- The job: take torque from a small pinion in a servo's gear train and pass it to a second pinion fixed in its centre, at 4:1.
- Datum: the wheel's underside, on its axis; mm.
- Driving pinion: 12 teeth, module 0.3, shift +0.3, at 9.0 centres, teeth from z −0.5 to 2.3.
- Pinion in the centre: 13 teeth, module 0.4, shift +0.4, with a stub cut down to 5.8 across, z 0 to 1.8. Its end must take the thrust.
- Above: a fixed boss 8.5 across, on the same axis, comes down to z 2.1; the bush in it ends at z 2.0. End play 0.2.
- Below: another wheel at z −0.4.
- Beside: a 6.7 mm shaft at 11.0 centres.
- Load: 1.0 N m at stall, either way, greased.
- 50,000 a year.

At 4:1 the wheel has 48 teeth and is 14.82 mm across, which clears the neighbouring shaft by 0.24 mm. The tangential load is 1.0 / 0.0072 = 139 N. On a face of 2.2 mm at module 0.3 the tooth root sees roughly 530 MPa. Brass would yield, so the wheel is turned and hobbed from case-hardening steel.

The central pinion mustn't slip, so the hole is broached to its tooth form, 0.02 mm tight across the tips. Thirteen flanks share 375 N, about 44 MPa.

A flat top at z 2.2 would run into the fixed boss. The wheel is therefore dished, 9.1 mm across and 0.5 mm deep, and the boss reaches into it with 0.3 mm of room all round. This keeps the full face at the rim. The dish's floor at z 1.7 also leaves the stub 0.1 mm proud, so the stub rubs on the bush and the wheel doesn't.

The part in CadQuery (millimetres):

```python
"""Third wheel."""

from math import acos, cos, degrees, pi, radians, sin, tan
import cadquery as cq

THIRD_WHEEL = (0.3, 48, -0.3, 0.015)
THIRD_PINION = (0.4, 13, 0.4, 0.015)
PRESSURE_ANGLE, ROOT_ROUND = 20, 0.3
BREAK = 0.1
PRESS = 0.02
FINE_PRESS = 0.01
THIRD_FACE = 2.2
THIRD_STUB = 5.8
THIRD_PILOT = 4.9
DISH_D, DISH_DEPTH = 9.1, 0.5  # the third wheel is dished round the boss of the centre pin's bush


def tip_radius(gear):
    module, teeth, shift, _ = gear
    return module * (teeth / 2 + 1 + shift)


def root_radius(gear):
    module, teeth, shift, _ = gear
    return module * (teeth / 2 - 1.25 + shift)


def polar(radius, angle):
    return radius * cos(radians(angle)), radius * sin(radians(angle))


def flank(gear, low, high, thinner=0):
    """An involute flank of the tooth on +X between two radii, as (radius, half angle in degrees)."""
    module, teeth, shift, thinning = gear
    alpha = radians(PRESSURE_ANGLE)
    base = module * teeth / 2 * cos(alpha)
    half = (pi / 2 + 2 * shift * tan(alpha) - (thinning + thinner) / module) / teeth + tan(alpha) - alpha
    radii = [low + (high - low) * share for share in (0, 0.15, 0.4, 0.7, 1)]
    return [(r, degrees(half - tan(roll := acos(min(base / r, 1))) + roll)) for r in radii]


def teeth_plan(teeth, points, root):
    """The outline of a toothed wheel: two flanks and a tip for each tooth, and an arc down to the root between them."""
    (low, low_half), (tip, tip_half), pitch = points[0], points[-1], 360 / teeth
    plan = cq.Workplane("XY").moveTo(*polar(low, -low_half))
    for at in (k * pitch for k in range(teeth)):
        plan = (
            plan.spline([polar(r, at - half) for r, half in points[1:]], includeCurrent=True)
            .threePointArc(polar(tip, at), polar(tip, at + tip_half))
            .spline([polar(r, at + half) for r, half in points[-2::-1]], includeCurrent=True)
            .threePointArc(polar(root, at + pitch / 2), polar(low, at + pitch - low_half))
        )
    return plan.close()


def gear_plan(gear):
    return teeth_plan(gear[1], flank(gear, root_radius(gear) + ROOT_ROUND * gear[0], tip_radius(gear)), root_radius(gear))


def socket_flank(pinion, stub, pilot):
    """Of the broached hole that grips a pinion's stub: a little tight on tips and flanks."""
    return flank(pinion, pilot / 2, (stub - PRESS) / 2, thinner=FINE_PRESS)


gear = THIRD_WHEEL
pinion = THIRD_PINION
stub = THIRD_STUB
pilot = THIRD_PILOT

socket = teeth_plan(pinion[1], socket_flank(pinion, stub, pilot), pilot / 2).extrude(THIRD_FACE)

# 45 degree lead-in at the bottom of the bore, run on past the bore's wall
lead_in = cq.Solid.makeCone(pilot / 2 + 2 * BREAK, pilot / 2 - 2 * BREAK, 4 * BREAK)

wheel = (
    gear_plan(gear)
    .extrude(THIRD_FACE)
    .faces(">Z")
    .workplane(origin=(0, 0, THIRD_FACE))
    .circle(DISH_D / 2)
    .cutBlind(-DISH_DEPTH)
    .cut(socket)
    .cut(lead_in)
)

result = wheel
```
